The main casting of a water-cooled side-valve six holds its pistons, crankshaft and valve gear. Taking x back from the head's front edge, z up from the crankshaft and y towards the valves: 84 mm pistons stand at x = 55.5 and every 97, rising to z = 284, where a 596 x 180 head takes 32 M10 bolts; 64 mm bearing shells sit at x = 7, 201, 395 and 589; 55 mm camshaft bushes lie at x = 7, 201, 492 and 585.5, y = 70, z = 105, under twelve 30 mm tappets and 38 and 34 mm valves, 22 either side of each cylinder. An upright 10 mm shaft at x = 395, y = 41.7, geared to the camshaft, turns the oil pump below and the distributor above. The chain case closes x = -14, the clutch housing x = 622 and a 260 wide sump z = 0; the water pump (axis z = 232), manifolds (ports z = 246), starter, generator and fuel pump bolt on outside, and the oil filter's two pipes screw in. Pistons enter from below, firing pressure is 40 bar, bearings take 17 kN, and 100,000 are needed yearly.

Iron, sand cast round cores, gives barrels, water jackets, ports and crankcase in one piece, and the bores can run in the metal itself. The 97 mm pitch leaves 13 mm between bores, so I join the barrels and put water along both sides. Barrel walls at the water are 6 mm: 4 MPa × 42 / 6 = 28 MPa of hoop stress.

Bulkheads 28 mm thick carry the two middle bearings, and thicker end walls the outer two. The casting stops at the crankshaft's axis, so bearing caps and sump share one milled face. The bores run on down to z = 46, through the bulkheads, to let the pistons in.

A chest from z = 156 to 218 opens on the valve side for springs and tappet screws. Five 41 mm holes in the opposite wall support the jacket core, and are plugged later. One water drain, at x = 104, empties the jacket on that side. The barrels are 48 mm in radius, so a jacket whose lower part ended at y = -46 would be cut into pockets, and all but one would keep 40 mm of water, which can freeze and crack the block. I therefore take the lower part out to y = -54 and the wall round it to y = -60, which leaves a 6 mm passage past every barrel. The 24 mm oil gallery is drilled 322 mm from each end, because the block is 636 mm long.

CAD program (FreeCAD, mm):

```python
"""Block."""

import FreeCAD as App
import Part
from FreeCAD import Vector
from math import acos, atan2, cos, hypot, pi, radians, sin, tan

X = Vector(1, 0, 0)
Y = Vector(0, 1, 0)
Z = Vector(0, 0, 1)
PITCH = {3: 0.5, 6: 1, 8: 1.25, 10: 1.5, 12: 1.75, 14: 1.25, 20: 2.5}
BORE = 84
THROW = 55.5
ROD = 178
CROWN = 50.5
SLIPPER = 18
CEILING = 116  # of the crankcase, where the bores end
TANG_X = 7
TANG_D = 4
DOWEL_SEAT = 5.5
MAIN_DOWEL = 15
BELL_DOWEL = 14
SPACING, LENGTH, FRONT, REAR = 97, 596, -14, 622
DECK, LEFT, RIGHT, RAIL, WALL = THROW + ROD + CROWN, -66, 114, 130, 6
BORE_DEPTH = DECK - CEILING + CROWN + SLIPPER + 1.5  # on through the bulkheads, to let the pistons in from below
CYLINDERS = [LENGTH / 2 + SPACING * (i - 2.5) for i in range(6)]
GAPS = [x + SPACING / 2 for x in CYLINDERS[:-1]]
MAINS = [CYLINDERS[0] - SPACING / 2, GAPS[1], GAPS[3], CYLINDERS[-1] + SPACING / 2]
MAIN_BORE = 64
BULKHEAD = 28
MAIN_BOLT_Y = 57
REAR_SEAL_D = 76
REAR_SEAL_W = 10
CAM_Y = 70
CAM_Z = 105
CAM_BORE = 55
CAM_JOURNALS = [(FRONT, 17), (GAPS[1] - 11, GAPS[1] + 11), (GAPS[4] - 11, GAPS[4] + 11), (578, 593)]
CAM_BUSHES = [MAINS[0], GAPS[1], GAPS[4], sum(CAM_JOURNALS[3]) / 2]
VALVES = [(x + 22 * side, "intake" if side * (-1) ** i > 0 else "exhaust", i) for i, x in enumerate(CYLINDERS) for side in (-1, 1)]
VALVE_D = {"intake": 38, "exhaust": 34}
TAPPET_D = 30
GUIDE_D = 14
GALLERY_FLOOR, CHEST = 133, (156, 218)
PORT_Z, PORT_D, PORT_FLANGE, PORT_BOLTS = 246, 28, 20, [MAINS[0] - 2, *GAPS, MAINS[3] + 2]
PORT_BEND = 16
SKEW_MODULE = 1.25
SKEW_TEETH = 16
SKEW_W = 12
SKEW_HUB = 8
SKEW_R = SKEW_MODULE * SKEW_TEETH / cos(pi / 4) / 2
DRIVE_X = MAINS[2]
DRIVE_Y = CAM_Y - 2 * SKEW_R
DRIVE_D = 10
OIL_Y, OIL_Z, OIL_D = -61, 138, 24  # the gallery is wide enough to drill from both ends
CROSS_Z, CROSS_PLUG = 142, 12  # the cross drilling from the gallery to the third camshaft bush
STATIONS = [10, *GAPS, LENGTH - 10]
HEAD_BOLTS = ([(x, -54) for x in CYLINDERS] + [(x, y) for x in STATIONS for y in (-32, 32) if x != DRIVE_X or y < 0]
              + [(x, 102) for x in STATIONS + CYLINDERS])
WATER_HOLES = [(x, -52) for x in GAPS]
SEAT_WATER = [(x, 102) for x, kind, i in VALVES if kind == "exhaust" and i]  # the first exhaust seat lies next to the inlet
CORE_PLUG_D, CORE_PLUG_Z = 41, 245
WATER_DRAIN = Vector(GAPS[0], -70, 168)  # at the floor of the jacket, behind the generator
PUMP_Z = 232
PUMP_BOLTS = [(-42, 38), (42, 38), (-30, -46)]
GEN_PAD_Y = -94
GEN_PAD_Z = 118
GEN_PAD_X = (4, 92)
BELL_R = 184
BELL_FLANGE = 12
BELL_TOP_BOLTS, BELL_SIDE_BOLTS = [(-46, 186), (46, 186)], [(-172, 12), (172, 12)]
STARTER_Y, STARTER_Z, STARTER_PILOT, STARTER_BOLTS = -152, 102, 82.5, [(30, 44), (-30, -44)]
PAN_X = (FRONT + 0.5, REAR - 2.5)
PAN_BOLTS = [(sum(PAN_X) / 2 + 90 * i, y) for i in range(-3, 4) for y in (-121, 121)]
FILTER_X = 290
FILLER_AT = Vector(205, -121, 62)
FILLER_WAY = Vector(0, -sin(radians(17)), cos(radians(17)))
FILLER_BORE = 38
DIPSTICK_AT = Vector(361, -112, 50)
DIPSTICK_WAY = Vector(0, -sin(radians(8)), cos(radians(8)))
SERIAL = App.Placement(Vector(301, -97, 91), App.Rotation(X, 90 - 24))
SERIAL_WAY = SERIAL.Rotation.multVec(Z)
SERIAL_SCREWS = [(u, v) for u in (-46, 46) for v in (-21, 21)]
FEED_AT = Vector(382, -85, OIL_Z)
RETURN_AT = Vector(FILTER_X, -118, 30)
FUEL_X, FUEL_PAD, FUEL_BOLT = GAPS[0], 122, 42
CHEST_BOLTS, CHEST_Z, CHEST_POST = GAPS[::2], sum(CHEST) / 2, 124


class Holes:
    """Equal holes: drilled, reamed or tapped, from each place along way."""

    def __init__(self, kind, d, depth, way, places, sink=0):
        self.kind = kind
        self.d = d
        self.depth = depth
        self.way = way
        self.places = places
        self.sink = sink


PLANES = {"x": (X, App.Rotation(Vector(1, 1, 1), 120)), "y": (Y, App.Rotation(X, 90)), "z": (Z, App.Rotation())}


def outline(*corners):
    """A face through corners (u, v) or (u, v, radius)."""
    points = [Vector(c[0], c[1], 0) for c in corners]
    runs = []
    for i, (corner, p) in enumerate(zip(corners, points)):
        if len(corner) == 3:
            r = corner[2]
            before = (points[i - 1] - p).normalize()
            after = (points[(i + 1) % len(points)] - p).normalize()
            half = before.getAngle(after) / 2
            middle = p + (before + after).normalize() * (r / sin(half) - r)
            runs.append([p + before * (r / tan(half)), middle, p + after * (r / tan(half))])
        else:
            runs.append([p])
    edges = []
    for run, following in zip(runs, runs[1:] + runs[:1]):
        if len(run) == 3:
            edges.append(Part.Arc(*run).toShape())
        edges.append(Part.LineSegment(run[-1], following[0]).toShape())
    return Part.Face(Part.Wire(edges))


def rect(u0, u1, v0, v1, r=0):
    return outline(*[(u, v, r) if r else (u, v) for u, v in ((u0, v0), (u1, v0), (u1, v1), (u0, v1))])


def disc(u, v, r):
    return Part.Face(Part.Wire(Part.Circle(Vector(u, v, 0), Z, r).toShape()))


def hull(*circles):
    """The face inside a string drawn anticlockwise round circles (u, v, r)."""
    pairs = list(zip(circles, circles[1:] + circles[:1]))
    turns = [atan2(b[1] - a[1], b[0] - a[0]) - acos((a[2] - b[2]) / hypot(b[0] - a[0], b[1] - a[1])) for a, b in pairs]
    on = lambda c, t: Vector(c[0] + c[2] * cos(t), c[1] + c[2] * sin(t), 0)
    edges = []
    for (a, b), t, after in zip(pairs, turns, turns[1:] + turns[:1]):
        edges += [Part.LineSegment(on(a, t), on(b, t)).toShape(),
                  Part.Arc(on(b, t), on(b, t + (after - t) % (2 * pi) / 2), on(b, after)).toShape()]
    return Part.Face(Part.Wire(edges))


def prism(face, axis, start, end):
    """Extrudes a face drawn in (y, z), (x, z) or (x, y) along axis x, y or z."""
    way, turn = PLANES[axis]
    face.Placement = App.Placement(way * start, turn)
    return face.extrude(way * (end - start))


def pegs(places, way, d, length, end_d=None):
    if end_d:
        return [Part.makeCone(d / 2, end_d / 2, length, Vector(*p), way) for p in places]
    return [Part.makeCylinder(d / 2, length, Vector(*p), way) for p in places]


def drills(table):
    """The room that each hole takes, with the drill's point."""
    for h in table:
        core = (h.d - PITCH[h.d]) / 2 if h.kind == "tap" else h.d / 2
        deep = h.depth + (3 * PITCH[h.d] if h.kind == "tap" else 0)
        mouth = [(h.sink / 2, 0), (h.d / 2, (h.sink - h.d) / 2)] if h.sink else [(h.d / 2, 0)]
        thread = [(h.d / 2, h.depth), (core, h.depth)] if h.kind == "tap" else []
        profile = [(0, 0), *mouth, *thread, (core, deep), (0, deep + core * tan(radians(31))), (0, 0)]
        wire = Part.makePolygon([Vector(0, r, z) for r, z in profile])
        tool = Part.Face(wire).revolve(Vector(0, 0, 0), Z, 360)
        for p in h.places:
            drill = tool.copy()
            drill.Placement = App.Placement(Vector(*p), App.Rotation(Z, h.way))
            yield drill


def chain_case(grow):
    return hull((0, 0, 50 + grow), (CAM_Y, CAM_Z, 76 + grow))


COVER_BOLTS = ([(61 * cos(radians(a)), 61 * sin(radians(a))) for a in (240, 300)] + [(-49, 42), (102, 14)]
               + [(CAM_Y + 87 * cos(radians(a)), CAM_Z + 87 * sin(radians(a))) for a in (-45, 0, 50, 100, 155)])
THRUST_BOLTS = [(CAM_Y, CAM_Z - 38), (CAM_Y, CAM_Z + 38)]


def pump_pad():
    circles = [(-42, 38, 10), (-6, -2, 44), (-30, -46, 10), (0, 0, 48), (42, 38, 10)]
    return hull(*[(y, PUMP_Z + z, r) for y, z, r in circles])


def port_face():
    return rect(PORT_BOLTS[0] - 10, PORT_BOLTS[-1] + 10, PORT_Z - PORT_FLANGE, PORT_Z + PORT_FLANGE, 8)


def tang(bore):
    """Where a shell's tang lies in the joint face of its housing."""
    return Vector(TANG_X, bore / 2 + 1, 0)


def block_body():
    deck = (
        prism(rect(0, LENGTH, LEFT, RIGHT, 10), "z", 196, DECK)
        .cut(prism(outline((-58, 196), (LEFT, 210), (LEFT, 196)), "x", 0, LENGTH))
    )
    block = (
        prism(outline((-114, 0), (-111, 38, 60), (-96, 80, 80), (-68, 122), (-52, 158), (-52, 204), (RIGHT, 204), (RIGHT, 0)), "x", FRONT, REAR)
        .cut(prism(outline((LENGTH, 210), (LENGTH, 186, 12), (REAR + 1, 186), (REAR + 1, 210)), "y", -70, RAIL))
        .fuse(deck)
        .fuse(prism(rect(0, LENGTH, RIGHT - 22, RIGHT), "z", 196, PORT_Z))
        .fuse(prism(port_face(), "y", RIGHT - 22, RIGHT))
        .fuse(prism(rect(566, LENGTH, LEFT, 0, 10), "z", 130, 210))
        .fuse(prism(outline((-RAIL, 0), (-RAIL, 20, 8), (RAIL, 20, 8), (RAIL, 0)), "x", FRONT, REAR))
        .fuse(pegs([(FRONT, OIL_Y, OIL_Z)], X, OIL_D + 2 * WALL, REAR - FRONT))
        .fuse(prism(chain_case(20), "x", FRONT, FRONT + 16))
        .fuse(prism(pump_pad(), "x", FRONT, 4))
        .fuse(prism(disc(0, 0, BELL_R), "x", REAR - BELL_FLANGE, REAR))
        .fuse(prism(disc(STARTER_Y, STARTER_Z, 65), "x", REAR - BELL_FLANGE, REAR))
        .fuse(pegs([(LENGTH - 6, y, z) for y, z in BELL_TOP_BOLTS], X, 26, REAR - LENGTH + 6))
        .cut(prism(rect(FRONT - 10, REAR + 10, -BELL_R - 40, BELL_R + 40), "z", -BELL_R - 10, 0))
    )
    # Bosses and pads of the left side
    block = (
        block
        .fuse(pegs([(x, LEFT + 3, CORE_PLUG_Z) for x in GAPS], -Y, 66, 10, end_d=58))
        .fuse(pegs([(x, LEFT + 1, 265) for x in (30, LENGTH - 30)], -Y, 22, 4, end_d=19))
        .fuse(prism(rect(64, 156, 262, 280, 3), "y", LEFT + 1, LEFT - 3))
        .fuse(prism(rect(GEN_PAD_X[0] - 16, GEN_PAD_X[1] + 16, GEN_PAD_Z - 16, GEN_PAD_Z + 16, 6), "y", -64, GEN_PAD_Y))
    )
    for x in (65, LENGTH - 65):
        block = (
            block
            .fuse(prism(outline((x - 42, 31), (x - 26, 42, 20), (x + 26, 42, 20), (x + 42, 31)), "y", -105, -122))
            .fuse(pegs([(x, -108, 28)], -Y, 20, 11, end_d=16))
        )
    plate = rect(-54, 54, -29, 29, 3)
    plate.Placement = SERIAL
    return (
        block
        .fuse(prism(outline((14, 72), (14, 82), (48, 84, 6), (48, 66), (41, 66), (41, 74, 2)), "y", -92, -112))
        .fuse(pegs([(304, -60, 131)], -Y, 34, 21, end_d=30))
        .fuse(plate.extrude(SERIAL_WAY * -11))
        .fuse(pegs([FILLER_AT], -FILLER_WAY, 62, 40))
        .fuse(prism(rect(FILLER_AT.x - 27, FILLER_AT.x + 27, -122, -110), "z", 18, 26))  # joins that boss to the pan rail
        .fuse(pegs([DIPSTICK_AT], -DIPSTICK_WAY, 18, 30))
        .fuse(pegs([FEED_AT], Y, 22, 12))
        .fuse(pegs([RETURN_AT], Y, 24, 12))
        .fuse(pegs([WATER_DRAIN], Y, 26, 20))
        .fuse(prism(rect(FRONT, LENGTH - 16, OIL_Z, 204), "y", -60, -50))  # the wall round the jacket's lower part, which joins that boss to the gallery
        .fuse(pegs([(x, RIGHT - 1, CHEST_Z) for x in CHEST_BOLTS], Y, 18, CHEST_POST - RIGHT + 1))
        .cut(prism(rect(-40, 34, 50, 174, 12), "x", REAR - 22, REAR))
        .fuse(prism(rect(FUEL_X - 54, FUEL_X + 54, CAM_Z - 18, CAM_Z + 18, 12), "y", RIGHT - 1, FUEL_PAD))
        .removeSplitter()
    )


def block_cores():
    """Crankcase, water jackets, valve chest and ports."""
    barrels = [(x, 0, 48) for x in CYLINDERS]
    bay = outline((-107, -8), (-104, 37, 55), (-90, 76, 75), (-65, CEILING, 6), (40, CEILING), (50, GALLERY_FLOOR, 4), (107, GALLERY_FLOOR, 6), (107, -8))
    crankcase = prism(bay, "x", MAINS[0] + BULKHEAD / 2, MAINS[-1] - BULKHEAD / 2)
    for x in MAINS[1:-1]:
        crankcase = crankcase.cut(prism(rect(-RAIL, RAIL, -20, GALLERY_FLOOR + 10), "x", x - BULKHEAD / 2, x + BULKHEAD / 2))
    crankcase = (
        crankcase
        .cut(prism(hull((CAM_Y, CAM_Z, 34), (CAM_Y + 20, CAM_Z + 24, 30)), "x", *CAM_JOURNALS[2]))
        .fuse(prism(rect(8, CAM_Y, CAM_Z - SKEW_W / 2 - SKEW_HUB - 1, CAM_Z + SKEW_W / 2 + 1), "x", DRIVE_X - 20, DRIVE_X + 20))
        .fuse(pegs(barrels, Z, BORE - 5, DECK - 40))
        .fuse(pegs([FILLER_AT - FILLER_WAY * 30], X + Y, 20, 40))
        .cut(pegs([(FUEL_X + s * FUEL_BOLT, RIGHT, CAM_Z) for s in (-1, 1)], -Y, 18, 16))
    )
    # the barrels are joined; the pump feeds one jacket on their left and one round the valve seats
    # the left one runs on past every barrel down to its floor, so that one drain empties it
    jacket = (
        prism(outline((-60, 274, 4), (-60, 213, 4), (-54, 204, 4), (-54, 162, 4), (-26, 162), (-26, 274)), "x", WALL, LENGTH - WALL)
        .cut(pegs(barrels, Z, BORE + 2 * WALL, DECK))
        .cut(pegs([(x, y, 250) for x, y in HEAD_BOLTS if y < 0], Z, 22, 30))
        .cut(pegs([(0, y, PUMP_Z + z) for y, z in PUMP_BOLTS], X, 18, 12))
        .fuse(pegs([(x, -56, CORE_PLUG_Z) for x in GAPS], -Y, CORE_PLUG_D - 5, 25))
    )
    seats = (
        prism(outline((28, 230), (CAM_Y, 230), (CAM_Y, 252), (RIGHT - WALL, 252), (RIGHT - WALL, 274), (28, 274)), "x", WALL, LENGTH - WALL)
        .cut(pegs(barrels, Z, BORE + 2 * WALL, DECK))
        .cut(pegs([(x, y, 250) for x, y in HEAD_BOLTS if y > 0] + [(DRIVE_X, DRIVE_Y, 0)], Z, 24, DECK))
        .cut(pegs([(0, y, PUMP_Z + z) for y, z in PUMP_BOLTS], X, 18, 12))
        .cut(pegs([(x, CAM_Y, 0) for x, _, _ in VALVES], Z, PORT_D + 11, DECK))
        .cut(pegs([(x, CAM_Y, PORT_Z) for x, _, _ in VALVES], Y, PORT_D + 11, RIGHT))
        .fuse(pegs([(FRONT - 8, 30, PUMP_Z + 4)], X, 20, 36))
        .fuse(pegs([(x, y, 270) for x, y in SEAT_WATER], Z, 10, 22))
    )
    chest = (
        prism(rect(10, LENGTH - 10, *CHEST, 8), "y", 24, RIGHT + 8)
        .cut(pegs(barrels, Z, BORE + 2 * WALL, DECK))
        .cut(pegs([(x, 20, CHEST_Z) for x in CHEST_BOLTS], Y, 18, CHEST_POST))
    )
    bend_z = PORT_Z + PORT_BEND
    bend = (
        disc(0, CAM_Y, PORT_D / 2)
        .translated(Z * bend_z)
        .revolve(Vector(0, CAM_Y + PORT_BEND, bend_z), X, 90)
    )
    port = (
        bend
        .fuse(pegs([(0, CAM_Y, bend_z)], Z, PORT_D, DECK + 8 - bend_z))
        .fuse(pegs([(0, CAM_Y + PORT_BEND, PORT_Z)], Y, PORT_D, RIGHT + 8 - CAM_Y - PORT_BEND))
    )
    ports = [port.translated(X * x) for x, _, _ in VALVES]
    return crankcase, jacket, chest, ports, seats


def toward(y, z):
    return Vector(0, y, z).normalize()


def cam_feed(main, bush_x):
    """The drilling from a main bearing to a camshaft bush."""
    start, end = X * main + toward(CAM_Y, CAM_Z) * 30, Vector(bush_x, CAM_Y, CAM_Z) - toward(CAM_Y, CAM_Z) * 25
    return Holes("drill", 6, (end - start).Length, (end - start).normalize(), [start])


SIDE_HOLES = Holes("drill", 9, BELL_FLANGE + 2, -X, [(REAR, y, z) for y, z in BELL_SIDE_BOLTS])
BLOCK_HOLES = [
    Holes("drill", TANG_D, 3.5, Z, [X * x + tang(MAIN_BORE) for x in MAINS]),
    Holes("ream", BORE, BORE_DEPTH, -Z, [(x, 0, DECK) for x in CYLINDERS], BORE + 1.5),
    Holes("ream", MAIN_BORE, REAR - FRONT + 2, X, [(FRONT, 0, 0)]),
    Holes("ream", REAR_SEAL_D, REAR_SEAL_W, -X, [(REAR, 0, 0)]),
    Holes("ream", CAM_BORE, REAR - FRONT + 2, X, [(FRONT, CAM_Y, CAM_Z)]),
    Holes("ream", OIL_D, REAR - FRONT + 2, X, [(FRONT, OIL_Y, OIL_Z)]),
    Holes("drill", 8, 112, toward(OIL_Y, OIL_Z), [Vector(x, 0, 0) + toward(OIL_Y, OIL_Z) * 30 for x in MAINS]),
    *[cam_feed(MAINS[k], CAM_BUSHES[k]) for k in (0, 1, 3)],
    # The third bush is fed from above, and shuts the mouth of its riser; the cross drilling runs between two bores
    Holes("drill", 6, 80, toward(CAM_Y, CAM_Z), [Vector(CAM_BUSHES[2], CAM_Y, CAM_Z) - toward(CAM_Y, CAM_Z) * 35]),
    Holes("ream", CROSS_PLUG, 10, -Y, [(CAM_BUSHES[2], RIGHT, CROSS_Z)]),
    Holes("drill", 10, RIGHT - 28, -Y, [(CAM_BUSHES[2], RIGHT, CROSS_Z)]),
    Holes("drill", 6, 82, -Y, [(CAM_BUSHES[2], 28, CROSS_Z)]),
    Holes("drill", 6, 42, Vector(cos(radians(35)), 0, sin(radians(35))), [(MAINS[3] - BULKHEAD / 2 - 2, CAM_Y, 57)]),  # drains the room behind the camshaft
    Holes("drill", 8, 94, Z, [(DRIVE_X, -DRIVE_Y, 0)]),
    Holes("ream", DRIVE_D, 158, Z, [(DRIVE_X, DRIVE_Y, 0)]),
    Holes("drill", 12, 68, -Z, [(DRIVE_X, DRIVE_Y, DECK)]),
    Holes("ream", TAPPET_D, 27, Z, [(x, CAM_Y, GALLERY_FLOOR - 2) for x, _, _ in VALVES]),
    Holes("drill", 12, 26, Z, [(x, 98, GALLERY_FLOOR - 2) for x, _, _ in VALVES[::4] + VALVES[-1:]]),
    Holes("ream", GUIDE_D, 32, Z, [(x, CAM_Y, CHEST[1]) for x, _, _ in VALVES]),
    *[Holes("drill", 30, 8, -Z, [(x, CAM_Y, DECK) for x, k, _ in VALVES if k == kind], d) for kind, d in VALVE_D.items()],
    Holes("drill", 12, 11, -Z, [(x, y, DECK) for x, y in WATER_HOLES]),
    Holes("drill", 22, 24, X, [(FRONT, -30, PUMP_Z)]),
    Holes("ream", CORE_PLUG_D, 13, Y, [(x, LEFT - 7, CORE_PLUG_Z) for x in GAPS]),
    Holes("ream", FILLER_BORE, 26, -FILLER_WAY, [FILLER_AT]),
    Holes("drill", 4.2, 56, -DIPSTICK_WAY, [DIPSTICK_AT]),
    Holes("tap", 3, 6, -SERIAL_WAY, [SERIAL.multVec(Vector(u, v, 0)) for u, v in SERIAL_SCREWS]),
    Holes("drill", 20, 17, -Y, [(FUEL_X, FUEL_PAD, CAM_Z)]),
    Holes("ream", STARTER_PILOT, 13, X, [(REAR - BELL_FLANGE, STARTER_Y, STARTER_Z)]),
    *[Holes(kind, d, depth, Z, [(x, s * MAIN_BOLT_Y, 0) for x in MAINS for s in (-1, 1)]) for kind, d, depth in (("tap", 12, 26), ("ream", MAIN_DOWEL, DOWEL_SEAT))],
    Holes("ream", BELL_DOWEL, DOWEL_SEAT, -X, SIDE_HOLES.places),
    Holes("tap", 10, 22, -Z, [(x, y, DECK) for x, y in HEAD_BOLTS]),
    Holes("tap", 10, 18, -X, [(REAR, y, z) for y, z in BELL_TOP_BOLTS]),
    Holes("tap", 10, 15, X, [(REAR - BELL_FLANGE, STARTER_Y + y, STARTER_Z + z) for y, z in STARTER_BOLTS]),
    Holes("tap", 10, 18, Y, [FEED_AT, RETURN_AT]),
    Holes("tap", 10, 22, Y, [WATER_DRAIN]),
    Holes("tap", 8, 11, Z, [(x, y, 0) for x, y in PAN_BOLTS]),
    Holes("tap", 8, 14, X, [(FRONT, y, z) for y, z in COVER_BOLTS + THRUST_BOLTS if z > 0]),
    Holes("tap", 8, 16, X, [(FRONT, y, PUMP_Z + z) for y, z in PUMP_BOLTS]),
    Holes("tap", 8, 14, -Y, [(x, RIGHT, PORT_Z) for x in PORT_BOLTS] + [(x, CHEST_POST, CHEST_Z) for x in CHEST_BOLTS]),
    Holes("tap", 8, 14, -Y, [(FUEL_X + s * FUEL_BOLT, FUEL_PAD, CAM_Z) for s in (-1, 1)]),
    Holes("tap", 8, 14, Y, [(x, GEN_PAD_Y, GEN_PAD_Z) for x in GEN_PAD_X]),
]
holes = [SIDE_HOLES, *BLOCK_HOLES]

casting = block_body()
for core in block_cores():
    casting = casting.cut(core)

result = casting.cut(list(drills(holes))).removeSplitter()
Part.show(result)
```
